- Draws a paint hose onto the nose of a regulator's inlet fitting. It must turn freely, so that the hose need not twist, and must not come off.
- Datum: the underside of the fitting's collar, z toward the hose.
- Fitting: 303 stainless; collar 15.2 mm in diameter, z 0 to 2.5; above it a 14.4 mm nose with its tip at z 7. Below the collar, a 12.8 mm neck 3.4 mm wide, then a 16.2 mm shoulder, then a hexagon from z −4.8 down.
- The nut can only come on over the nose and collar.
- Hose: 3/8 NPSM male, 16.9 mm, 18 threads an inch, with an inner cone that seals on the nose.
- Paint at 18 bar pushes the hose off with about 300 N; tightening adds to this.
- Solvent splashes. 2,000 a year.

The nut has to pass a 15.2 mm collar and then hook under it. A split ring would do that with a loose extra piece; here the nut's own skirt is crimped instead. 304 stainless is ductile enough and stands solvent. Dry, it would gall on the stainless fitting, so the nut turns on anti-seize paste.

It is turned from 22.2 mm hexagon bar with the skirt flared to 22 mm and a lip bore of 15.4 mm, which slips over the collar. Pressing the skirt in to 20.6 mm closes the lip to 13.3 mm: 0.9 mm of hook on each side, and 0.26 mm clear of the neck. The wall thins to 1.3 mm where the skirt meets the thread, so that it bends there.

The lip is 3 mm thick, leaving 0.2 mm of play at each face. Above the 6 mm skirt are 10 mm of thread. Pressure puts 300 N on 42 mm² of lip, 7 MPa; hose tightening is to be tested.

The part in CadQuery (millimetres):

```python
"""Swivel nut, drawn crimped.

z 0 is the lip's outer face, 3.2 mm below the underside of the fitting's collar; z points toward the hose.
"""

from math import sqrt
import cadquery as cq

# 3/8 NPSM female, ASME B1.20.1, for the supply hose
INLET_THREAD_D = 16.9  # major diameter
INLET_THREAD_CORE = 15.4  # tap drill
BREAK = 0.3  # broken edges
UNION_AF = 22.2
SWIVEL_H = 16
SKIRT_D = 20.6
SKIRT_H = 6
SKIRT_BORE = 18
LIP_T = 3
FLARE_D = 22  # the skirt is turned flared; crimping it straight from the side closes the lip under the collar


def across_corners(af):
    return af / sqrt(3) * 2


def turned_hexagon(af, height, points):
    """A piece turned from hexagon bar, from (diameter, z) points."""
    turned = (
        cq.Workplane("XZ")
        .polyline([(d / 2, z) for d, z in points])
        .close()
        .revolve(360, (0, 0), (0, 1))
    )
    return cq.Workplane("XY").polygon(6, across_corners(af)).extrude(height).intersect(turned)


SWIVEL_CORNER_D = across_corners(UNION_AF) + BREAK
SWIVEL_RIM = [
    (SKIRT_D, SKIRT_H),
    (SWIVEL_CORNER_D, SKIRT_H + (SWIVEL_CORNER_D - SKIRT_D) / 2),
    (SWIVEL_CORNER_D, SWIVEL_H - (SWIVEL_CORNER_D - UNION_AF + BREAK) / 2),
    (UNION_AF - BREAK, SWIVEL_H),
]  # 45 degree chamfers

wall_d, lip_d = (sqrt(d**2 + SKIRT_D**2 - FLARE_D**2) for d in (SKIRT_BORE, INLET_THREAD_CORE))
bore = [
    (INLET_THREAD_D, SWIVEL_H),
    (INLET_THREAD_D, SKIRT_H),
    (SKIRT_BORE, SKIRT_H),
    (wall_d, LIP_T),
    (lip_d, LIP_T),
    (lip_d, 0),
]

result = turned_hexagon(UNION_AF, SWIVEL_H, [(SKIRT_D, 0), *SWIVEL_RIM, *bore])
```
